- Takes the two screws that clamp a shank link into the knee adapter of an exoskeleton.
- Datum: knee axis, measured downward.
- Screws: M5 x 18, at 89 and 109 mm. They come from the outer side, and their tips end 8 mm behind the link's back.
- Link: 40 mm wide, with a 5.5 mm slot along its middle that the screws pass through. Its length is reset for each wearer.
- Adapter: the channel is 40.2 mm wide and open at its lower end, at 116 mm. Its body-side face lies 10 mm behind the link, and nothing may stand proud of it, because the leg is there.
- Each screw pulls with about 5 kN.
- There is no room for a spanner behind the link.
- Two pieces a year.

With no access from behind, the nuts must hold themselves. One block with both threads does that: at 39 mm wide it has 0.6 mm of play each side in the channel and can't turn with a screw.

It fills the 10 mm behind the link and ends flush with the adapter. The screws then engage over 8 mm, 1.6 times their diameter. Spread over the thread's outside, 5 kN is about 40 MPa of shear, which 6061 aluminium carries through repeated resetting.

The block is 34 mm long, which leaves 7 mm from the middle of each hole to the end, and it presses on the link along both sides of the slot. It is a plain outline with 3 mm corners, so I laser cut it from 10 mm plate, then drill and tap the two holes.

The part in OpenSCAD (millimetres):

```openscad
// Nut block.

$fn = 96;

BAR_W = 40;
BAR_FACE = 6;
ADAPTER_SCREWS = [89, 109];
SHANK_HEAD_T = 6;
NUT_BLOCK = [82, 116];
NUT_BLOCK_T = 10;
HEAD_BACK = BAR_FACE - SHANK_HEAD_T;

eps = 0.01;

// A rectangle between two x and two y.
module panel(x, y, radius = 0) {
    translate([min(x), min(y)])
        offset(r = radius)
            offset(delta = -radius)
                square([abs(x[1] - x[0]), abs(y[1] - y[0])]);
}

function about(width) = [-width / 2, width / 2];

ADAPTER_HOLES = [for (y = ADAPTER_SCREWS) [0, -y]];

translate([0, 0, HEAD_BACK - NUT_BLOCK_T])
    difference() {
        linear_extrude(NUT_BLOCK_T)
            panel(about(BAR_W - 1), -NUT_BLOCK, 3);

        for (p = ADAPTER_HOLES)
            translate([p[0], p[1], -eps])
                cylinder(d = 5, h = NUT_BLOCK_T + 2 * eps);
    }
```
